In a fibre cleaver's lid, a sprung presser drops onto scratched glass and breaks it. A cam first holds it up through a pin.

Datum: middle of the presser's lower face, at rest in its low place; x forward, z up.
- A 1 mm rubber strip is bonded to that face. Fibres run along y at x = -2.2, 0.75 or 2.2.
- Cam pin: 2 x 8 mm dowel, axis at x = -4.1, y = -2.6, tip at z = -2.85.
- Spring: 3.2 mm across, 7.5 mm long at rest, upper end against a cover at z = 14.1. It gives 1.2 to 1.8 N.
- The cam lifts the presser by 1.5 mm.
- Up to z = 3.4, clamps leave only y = -5.7 to 5.7 free; above them is the lid. The lid's guide is cut to suit, 0.06 mm clear each side, and must also stop the drop.
- The latched carriage can push the pin forward with 50 N, 0.75 mm above its tip.
- No lubricant near the glass. 4,000 a year.

The presser must slide dry and never tilt, so the spring stands directly over the cam pin and lifting makes no couple between them. I mill it from stainless 303 and tumble it.

The nose is 6 x 2.5 mm and reaches 0.8 mm past the outer fibres. Above it the guided body is 10.6 x 7.2 mm with 1.8 mm corners, set off-centre to take in the pin. At the top it widens to 10 mm; this 1 mm thick shoulder lands on the lid and ends the drop. The total height of 12 mm leaves 2.1 mm below the cover for a lift of 1.5 mm.

The spring's bore is 3.5 mm across and its floor lies at 14.1 - 7.5 = 6.6 mm. The pin is bonded in a 2.05 mm hole, 3.55 mm deep in the body, and stands on its floor, which sets its tip. At 50 N the hole's edge sees about 72 MPa, which the steel bears easily.

The model, in OpenSCAD:

```openscad
// Anvil.

$fn = 96;

eps = 0.01;

BOND = 0.05;
FIBRE_Z = 32.5;
ANVIL_DROP = 1.5;
SCORE = 0.05; // crown of the blade above the underside of the clamped fibres
PAD_T = 1;
ANVIL_MIDDLE = [-1.8, -1.6]; // the nose lies over the three fibre places, the guided body's middle between nose and cam pin
ANVIL_L = 10.6;
ANVIL_W = 7.2;
ANVIL_R = 1.8;
ANVIL_H = 12;
FLANGE_W = 10;
FLANGE_T = 1;
TIP_L = 6;
TIP_W = 2.5;
TIP_H = 1.6;
TIP_BELOW = 0.6;
FOLLOWER = [-4.1, -2.6]; // the spring stands in line with it
FOLLOWER_D = 2;
FOLLOWER_L = 8;
SPRING_SEAT_D = 3.5;
SPRING_SEAT_DEPTH = 5.4;
BLADE_D = 22;
CAM_TOP = 10;
BLADE_Z = FIBRE_Z + SCORE - BLADE_D / 2;
ANVIL_Z = FIBRE_Z - TIP_BELOW + PAD_T;
FOLLOWER_TIP = BLADE_Z + CAM_TOP - ANVIL_DROP;

module bore(d, depth, z) {
    translate([FOLLOWER.x, FOLLOWER.y, z])
        cylinder(d = d, h = depth);
}

module block(width, low) {
    translate([ANVIL_MIDDLE.x, ANVIL_MIDDLE.y, low])
        linear_extrude(ANVIL_H - low)
            offset(r = ANVIL_R)
                square([ANVIL_L - 2 * ANVIL_R, width - 2 * ANVIL_R], center = true);
}

module anvil() {
    difference() {
        union() {
            translate([-TIP_L / 2, -TIP_W / 2, 0])
                cube([TIP_L, TIP_W, TIP_H + eps]);
            block(ANVIL_W, TIP_H);
            block(FLANGE_W, ANVIL_H - FLANGE_T);
        }
        bore(SPRING_SEAT_D, SPRING_SEAT_DEPTH + eps, ANVIL_H - SPRING_SEAT_DEPTH);
        // the pin stands on the floor of its hole, in retaining compound
        bore(FOLLOWER_D + BOND, FOLLOWER_TIP + FOLLOWER_L - ANVIL_Z, 0);
    }
}

anvil();
```
